This right-hand frame member of a bench machine, 300 a year, is 491 mm long and 135 high; all places count from its lower front outer corner. It stands on M6 feet 33 in, at 30 and 461 back, and carries a 10 mm deck flush with its top from 22.5 in (M4 threads 29 in, at 68, 198, 328, 428) and a tray 8 up (M4 nuts 44 in, at 108, 248, 388), while console and rear panel take M4 screws in its ends, 11 in, 36 and 102 up. Outside, a column with M6 holes 20 and 122 up at 370.5, 411 and 456, and 4 mm dowels 31 up at 370.5 and 456, pulls sideways with 50 N at 440 up; inside, 31 up, sit an M4 earth terminal at 463 and M4 clips at 48, 168, 288 and 408.

Nearly every neighbour meets this piece along its length, so one extruded section in 6063-T6 can serve them all, and only sawing, drilling, reaming and tapping remain. A ledge 6 mm thick carries the deck. A flange 52 wide and 8 thick carries the tray and gives the feet 8 mm of thread; 8.5 mm holes in it let a key reach the deck screws.

The column's bolts go into nuts in two T-slots, so no threads are cut for them. Its pull makes 50 × 420 = 21 N m about the lower slot. Over 102 mm that is 206 N on three upper bolts, which bear behind 3 mm lips.

Two screw ports run through the section and are tapped at both ends. Most hollows have 2.5 mm outer walls, but the section stays solid around 31 mm up, where dowels, earth screw and clips need depth.

The part in CadQuery (millimetres):

```python
"""Right side profile."""

import cadquery as cq

BASE_H = 135
DECK_T = 10
SIDE_Y0, SIDE_Y1 = 42, 533
SIDE_L = SIDE_Y1 - SIDE_Y0
SIDE_T, SIDE_WALL = 22, 2.5
LEDGE_W, LEDGE_T = 36, 6
FLANGE_W, FLANGE_T = 52, 8
T_SLOT_Z = (20, 122)  # 6 mm T-slots, over the profile's underside
T_SLOT_W, T_SLOT_LIP, T_SLOT_ROOM, T_SLOT_DEEP = 6.2, 3, 11.4, 9.2
SIDE_LINES_Z = (40, 60, 80, 100)
SIDE_PORT_X, SIDE_PORTS_Z = 11, (36, 102)
DECK_SCREW_IN, DECK_SCREWS_Y = 29, (110, 240, 370, 470)
TRAY_SCREW_IN, TRAY_SCREWS_Y = 44, (150, 290, 430)
FOOT_IN, FEET_Y = 33, (72, 503)
SIDE_EARTH_Y = 505
SIDE_SOLID_Z = 31
CLIPS_Y = (90, 210, 330, 450)
PORT_D, PORT_SLIT, PORT_BOSS = 3.3, 1.6, 4  # extruded screw ports for M4
COLUMN_Y = 400
COLUMN_BOLTS_Y = (12.5, 53, 98)
DOWEL_L, DOWEL_OUT = 10, 4  # the column's dowels: length, and how far they stand out
PIN_D = 4
PIN_TIGHT = 0.03
PITCH = {3: 0.5, 4: 0.7, 5: 0.8, 6: 1}
CLEARANCE = {3: 3.4, 4: 4.5, 5: 5.5, 6: 6.6}
LEAD_IN = 0.4
DRILL_POINT = 0.3  # a 118 degree drill's tip, in diameters


def section():
    """The profile's rear end; extrusions run forward from it."""
    return cq.Workplane("XZ", origin=(0, SIDE_L, 0))


def frame(a0, a1, z0, z1, r=0):
    """A bar along the profile, from a0 to a1 in from the outer face."""
    bar = section().center(-(a0 + a1) / 2, (z0 + z1) / 2).rect(a1 - a0, z1 - z0).extrude(SIDE_L)
    return bar.edges("|Y").fillet(r) if r else bar


def upright(inset, ys, z, d, depth):
    """Holes running up from z."""
    points = [(-inset, y - SIDE_Y0) for y in ys]
    return cq.Workplane("XY", origin=(0, 0, z)).pushPoints(points).circle(d / 2).extrude(depth)


# x = 0 is the outer face
top, ledge = BASE_H, BASE_H - DECK_T
outer = [
    (0, 0, 1), (-FLANGE_W, 0, 0.5), (-FLANGE_W, FLANGE_T, 0.5), (-SIDE_T, FLANGE_T, 1),
    (-SIDE_T, ledge - LEDGE_T, 1), (-LEDGE_W, ledge - LEDGE_T, 0.5), (-LEDGE_W, ledge, 0.5),
    (-SIDE_T, ledge, 0), (-SIDE_T, top - 3, 0), (2 - SIDE_T, top - 3, 0), (2 - SIDE_T, top, 0.5), (0, top, 1),
]
side = section().polyline([c[:2] for c in outer]).close().extrude(SIDE_L)
for radius in (0.5, 1):
    spots = [c[:2] for c in outer if c[2] == radius]
    side = (
        side.edges("|Y")
        .filter(lambda e: any(abs(e.Center().x - x) + abs(e.Center().z - z) < 1e-3 for x, z in spots))
        .fillet(radius)
    )

# Hollow cells
middle = sum(SIDE_PORTS_Z) / 2
for z0, z1 in (
    (SIDE_PORTS_Z[0] + 1.5, middle - 1.5),
    (middle + 1.5, SIDE_PORTS_Z[1] - 1.5),
    (3, 11.5),
    (106.5, 113.5),
):
    side = side.cut(frame(SIDE_WALL, SIDE_T - SIDE_WALL, z0, z1, 1))

# T-slots, each with a cell behind it
for z in T_SLOT_Z:
    side = side.cut(frame(T_SLOT_DEEP + 3, SIDE_T - 3, z - T_SLOT_ROOM / 2, z + T_SLOT_ROOM / 2, 1))
    side = side.cut(frame(-1, T_SLOT_LIP + 1, z - T_SLOT_W / 2, z + T_SLOT_W / 2))
    side = side.cut(frame(T_SLOT_LIP, T_SLOT_DEEP, z - T_SLOT_ROOM / 2, z + T_SLOT_ROOM / 2))

# Screw ports, their slits opening toward the middle
port_points = [(-SIDE_PORT_X, z) for z in SIDE_PORTS_Z]
side = side.union(section().pushPoints(port_points).circle(PORT_BOSS).extrude(SIDE_L))
side = side.cut(section().pushPoints(port_points).circle(PORT_D / 2).extrude(SIDE_L))
slit_l = PORT_BOSS + 0.2
slit_points = [(-SIDE_PORT_X, SIDE_PORTS_Z[0] + slit_l / 2), (-SIDE_PORT_X, SIDE_PORTS_Z[1] - slit_l / 2)]
side = side.cut(section().pushPoints(slit_points).rect(PORT_SLIT, slit_l).extrude(SIDE_L))

# Fine vee lines along the profile's face
side = side.cut(section().pushPoints([(0, z) for z in SIDE_LINES_Z]).polygon(4, 1.2).extrude(SIDE_L))

# Deck screws and the access to them, tray screws, feet
side = side.cut(upright(DECK_SCREW_IN, DECK_SCREWS_Y, ledge - LEDGE_T, CLEARANCE[4], LEDGE_T))
side = side.cut(upright(DECK_SCREW_IN, DECK_SCREWS_Y, 0, 8.5, FLANGE_T))
side = side.cut(upright(TRAY_SCREW_IN, TRAY_SCREWS_Y, 0, CLEARANCE[4], FLANGE_T))
side = side.cut(upright(FOOT_IN, FEET_Y, 0, 6, FLANGE_T))

# M4 threads in the ports, front and rear
side = side.cut(cq.Workplane("XZ").pushPoints(port_points).circle(2).extrude(-12))
side = side.cut(section().pushPoints(port_points).circle(2).extrude(12))

# Reamed holes for the column's dowels
r = (PIN_D - PIN_TIGHT) / 2
depth = DOWEL_L - DOWEL_OUT + 1
tip = DRILL_POINT * 2 * (r - 0.1)
dowel = (
    cq.Workplane("XY")
    .polyline([(0, 0), (0, r + LEAD_IN), (-LEAD_IN, r), (-depth, r), (-depth, r - 0.1), (-depth - tip, 0)])
    .close()
    .revolve(360, (0, 0, 0), (1, 0, 0))
)
for y in COLUMN_BOLTS_Y[::2]:
    side = side.cut(dowel.translate((0, COLUMN_Y + y - SIDE_Y0, SIDE_SOLID_Z)))

# M4 threads for the earth and the clips; the core hole runs on under the tap
inner = cq.Workplane("YZ", origin=(-SIDE_T, 0, 0))
inner_points = [(y - SIDE_Y0, SIDE_SOLID_Z) for y in (*CLIPS_Y, SIDE_EARTH_Y)]
side = side.cut(inner.pushPoints(inner_points).circle(2).extrude(7.1))
side = side.cut(inner.pushPoints(inner_points).circle((4 - PITCH[4]) / 2).extrude(7.1 + 2 * PITCH[4]))

result = side
```
